Keep dust off a 6 mm guide rod, and leave a film of oil on it, just ahead of rollers that run at up to 2.3 m/s; 2,400 pieces a year. The rod lies sunk in a beam whose flank is 1 mm outside the rod's axis. Facing it, the carriage has a slot 5 mm wide along the rod, which runs from 3.8 to 10 mm out from that axis with a round end over the last 2.5 mm, has its ceiling 7 mm above the axis, and is open below at 4.5 mm under it.

Felt holds oil and gives way to the rod, so one plain block does both jobs. It is die-cut from 5 mm sheet, the slot's own width, and glued in, with no holder or screw.

The block is 5.9 mm deep and 11 mm high. It starts 1.6 mm from the rod's axis, which keeps it 0.6 mm off the beam's flank, and ends at 7.5 mm, where the slot's round end begins, so its square corners fit. It hangs from the ceiling and stops 0.5 mm above the carriage's lower face.

A hollow of 2.4 mm radius faces the 3 mm radius of the rod. The felt is thus pressed in by 0.6 mm and keeps touching as it wears.

The part in CadQuery (millimetres):

```python
"""Wiper. The rod's axis is Z, X points out from the beam and Y is up.

ROD_Y and WIPER_Y count outward from the beam's middle, ROD_Z and CARRIAGE_Z upward from its underside.
"""

import cadquery as cq

ROD_D = 6
ROD_Y = 28
ROD_Z = 66
CARRIAGE_Z = 61.5
TUNNEL_H = 11.5
WIPER_T = 5
WIPER_H = 11
WIPER_Y = (29.6, 35.5)
WIPER_PRESS = 0.6


def span(ends):
    """Middle and length of a range."""
    return (ends[0] + ends[1]) / 2, ends[1] - ends[0]


top = CARRIAGE_Z + TUNNEL_H - ROD_Z
middle, width = span(WIPER_Y)
wiper = (
    cq.Workplane("XY")
    .center(middle - ROD_Y, top - WIPER_H / 2)
    .rect(width, WIPER_H)
    .extrude(WIPER_T)
    .cut(cq.Workplane("XY").circle(ROD_D / 2 - WIPER_PRESS).extrude(WIPER_T))
)

result = wiper
```
